- Joins two neighbouring AA cells in series at the end of a toy controller's battery bay: plus of one, minus of the next.
- Datum: y 0 on the bay's floor, running toward the door; x 0 midway between the cells; z 0 on the end wall, toward the cells.
- Cell axes at x ±7.35, y 7.15. A bought coil spring, 4.5 mm inside, is soldered on at the minus cell and pushes with up to 6.4 N.
- Bay: 16.7 mm deep under its closed door. The contact slides in from the door side behind plastic lips; the one between the cells has a 1.5 mm stem that rises to y 10.5. The lips' fronts are at z 2.1, and a reversed cell's flat end rests there and must not connect.
- The door has a 4 mm tongue at x 0, from y 15.2 up.
- Floor: 1.6 mm thick, with 3.6 mm wide slots at x ±7.35, from z 0 to 1.1, for fixing from behind. The end wall beside them is 1.6 mm thick, from z 0 to -1.6.
- 50 mA, at times in damp air.
- 300,000 a year.

At 50 mA almost any metal carries the current, so cheap DC01 steel, 0.3 mm thick, will do. Nickel plating keeps it from rusting and takes solder. At 300,000 a year it is stamped in a die, which also presses the pips but leaves the tabs straight: bent ones would not pass the floor's slots, so they are bent once the contact is in the bay.

The plate is 27.4 x 16.4 mm and carries the same pressed pip on each cell's axis. On the plus side the pip is the contact: its tip is at z 1.5, which leaves 0.6 mm to the flat end of a reversed cell. On the minus side it centres the spring, since its 4.4 mm root just fits inside the coil. With two equal pips, one piece serves whichever way round the cells lie.

A 2 mm slot, 11 mm long, passes over the lip between the cells. A notch of 4.8 x 2 mm at the other edge clears the door's tongue. Between them 3.4 mm of metal is left to join the halves.

Two 3 mm tabs go through the floor and are bent over behind it, so no screw or glue is needed.

CAD program (CadQuery, mm):

```python
"""Bridge contact, drawn with its tabs bent over as they lie once it is fitted."""

import math
import cadquery as cq

AA_D = 14.3
AA_PITCH = 14.7
CONTACT_T, CONTACT_H, CONTACT_GAP, CONTACT_R, CONTACT_NOTCH = 0.3, 16.4, 2, 0.8, (4.8, 2)
PIP_D, PIP_H = 2, 1.2  # the plus contact, and the seat of the minus spring
BOX_WALL = 1.6
LUG_TAB_W, LUG_TAB_R, LUG_TAB_PLAY = 3, 0.2, 0.1
BRIDGE_TAB = 1.8
BRIDGE_LIP_H = 10.5


def rise(angle):
    return math.tan(math.radians(angle))


def post(d, root, tip, draft):
    """A drafted boss or core pin along z, d across at its tip."""
    high = tip - root
    return cq.Workplane(obj=cq.Solid.makeCone(d / 2 + high * rise(draft), d / 2, high, cq.Vector(0, 0, root)))


TAB_KNEE = BOX_WALL + LUG_TAB_PLAY - LUG_TAB_R


def contact_cells(cells):
    return [(k - (cells - 1) / 2) * AA_PITCH for k in range(cells)]


cells = 2
leg = BRIDGE_TAB

plate = (
    cq.Workplane("XY")
    .box(cells * AA_PITCH - CONTACT_GAP, CONTACT_H, CONTACT_T, centered=(True, False, False))
    .edges("|Z")
    .fillet(CONTACT_R)
)

# room for the door's tongue, and for the lip between the cells
notch = (
    cq.Workplane("XY")
    .center(0, CONTACT_H - CONTACT_NOTCH[1] / 2)
    .rect(*CONTACT_NOTCH)
    .extrude(CONTACT_T)
)
slot = cq.Workplane("XY").rect(CONTACT_GAP, 2 * (BRIDGE_LIP_H + 0.5)).extrude(CONTACT_T)
plate = plate.cut(notch).cut(slot)

for x in contact_cells(cells):
    plate = plate.union(post(PIP_D, CONTACT_T, CONTACT_T + PIP_H, 45).translate((x, AA_D / 2, 0)))
    plate = plate.cut(post(PIP_D, 0, PIP_H, 45).translate((x, AA_D / 2, 0)))

    inner = -TAB_KNEE - LUG_TAB_R
    outer = inner - CONTACT_T
    tab = (
        cq.Workplane("YZ", origin=(x, 0, 0))
        .moveTo(0, 0)
        .lineTo(-TAB_KNEE, 0)
        .tangentArcPoint((inner, -LUG_TAB_R), relative=False)
        .lineTo(inner, -LUG_TAB_R - leg)
        .lineTo(outer, -LUG_TAB_R - leg)
        .lineTo(outer, -LUG_TAB_R)
        .tangentArcPoint((-TAB_KNEE, CONTACT_T), relative=False)
        .lineTo(0, CONTACT_T)
        .close()
        .extrude(LUG_TAB_W / 2, both=True)
    )
    plate = plate.union(tab)

result = plate
```
